A robot's encoders keep their count from two cells on a small circuit board. A service engineer must reach the cells from outside without opening the main connector plate. Design the cover that closes the opening and brings the board out with it.

- Opening: 60 × 78 mm, corners rounded by 4, in a steel plate.
- Threads in that plate: four M4 at ±34 and ±43 mm from the opening's centre.
- Board: 56 × 72 mm, four M3 holes at ±24 and ±32 mm. It stands 10 mm behind the cover's outer face.
- Neighbouring fittings leave 86 × 110 mm round the same centre.
- A flat rubber gasket lies under the cover.
- IP65: no leak path through the cover inside the gasket.
- Oil mist; the load is the board's own weight. 300 a year.

Everything the cover carries is light, so a flat piece of 1.5 mm steel sheet is enough, laser-cut with no fold. At 80 × 98 mm it laps the opening by 10 mm all round, which gives the gasket its width and stays inside the space between the fittings.

The board hangs on four blind standoffs that are pressed into 4.2 mm holes at ±24 and ±32 mm. Their closed ends fill the holes, so no screw passes through the cover inside the gasket. Pressed-in fittings need a sheet softer than themselves, and DC01 is that.

The standoffs lie 52 mm apart over their outsides and so pass the 60 mm opening. Cover, board and cells come out together. Four 4.5 mm holes take the M4 screws.

The model, in build123d:

```python
"""Battery hatch."""

import math
from build123d import *

CLEAR = {3: 3.4, 4: 4.5, 5: 5.5, 6: 6.6, 8: 9, 10: 11}
SHEET = 1.5
HATCH = (80, 98)
HATCH_SCREWS = (68, 86)
BATTERY_HOLES = (48, 64)
STANDOFF_D = 4.2


def corners_of(size):
    return [(u * size[0] / 2, v * size[1] / 2) for u, v in ((-1, -1), (1, -1), (1, 1), (-1, 1))]


def top(z, x=0, y=0):
    return Plane((x, y, z), (1, 0, 0), (0, 0, 1))


def outline(corners, radius=0, rounds=()):
    """A polygon with all corners rounded, or those in rounds: (corner's index, radius)."""
    area = sum(a[0] * b[1] - a[1] * b[0] for a, b in zip(corners, [*corners[1:], corners[0]]))
    with BuildSketch() as shape:
        Polygon(*(corners if area > 0 else corners[::-1]), align=None)
        if radius:
            fillet(shape.vertices(), radius)
        for index, r in rounds:
            fillet(shape.vertices().sort_by_distance((*corners[index], 0))[0], r)
    return shape.sketch


def oblong(size, radius=0, at=(0, 0)):
    return outline([(at[0] + u, at[1] + v) for u, v in corners_of(size)], radius)


def discs(d, points=((0, 0),)):
    with BuildSketch() as shape:
        with Locations(*points):
            Circle(d / 2)
    return shape.sketch


def prism(sketch, plane, length, taper=0, edge=0, mode=Mode.ADD):
    """Extrudes the sketch from the plane along its normal, with draft and a rounded far edge."""
    way = Vector(0, 0, math.copysign(1, length))
    with BuildPart() as solid:
        extrude(sketch, abs(length), way)
        if taper:
            draft(solid.faces().sort_by(Axis.Z)[1:-1], Plane((0, 0, 0), z_dir=way), taper)
        if edge:
            fillet(solid.faces().sort_by(Axis((0, 0, 0), way))[-1].edges(), edge)
    return add(plane * solid.part, mode=mode)


def cut_all(features):
    add([tool for feature in features.values() for tool in feature.tools()], mode=Mode.SUBTRACT)


def opening(at, size):
    """A round hole, or a slot of (x, y) overall."""
    if not isinstance(size, tuple):
        return discs(size, [at])
    with BuildSketch() as shape:
        with Locations(at):
            SlotOverall(max(size), min(size), 90 * (size[1] > size[0]))
    return shape.sketch


def pierced(sketch, openings):
    with BuildSketch() as blank:
        add(sketch)
        for at, size in openings:
            add(opening(at, size), mode=Mode.SUBTRACT)
    return blank.sketch


def hatch_outline():
    return pierced(oblong(HATCH, 6), [*[(at, CLEAR[4]) for at in corners_of(HATCH_SCREWS)], *[(at, STANDOFF_D) for at in corners_of(BATTERY_HOLES)]])


sketch = hatch_outline()
thickness = SHEET
cuts = None

with BuildPart() as piece:
    prism(sketch, top(0), thickness)
    if cuts:
        cut_all(cuts)

result = piece.part
```
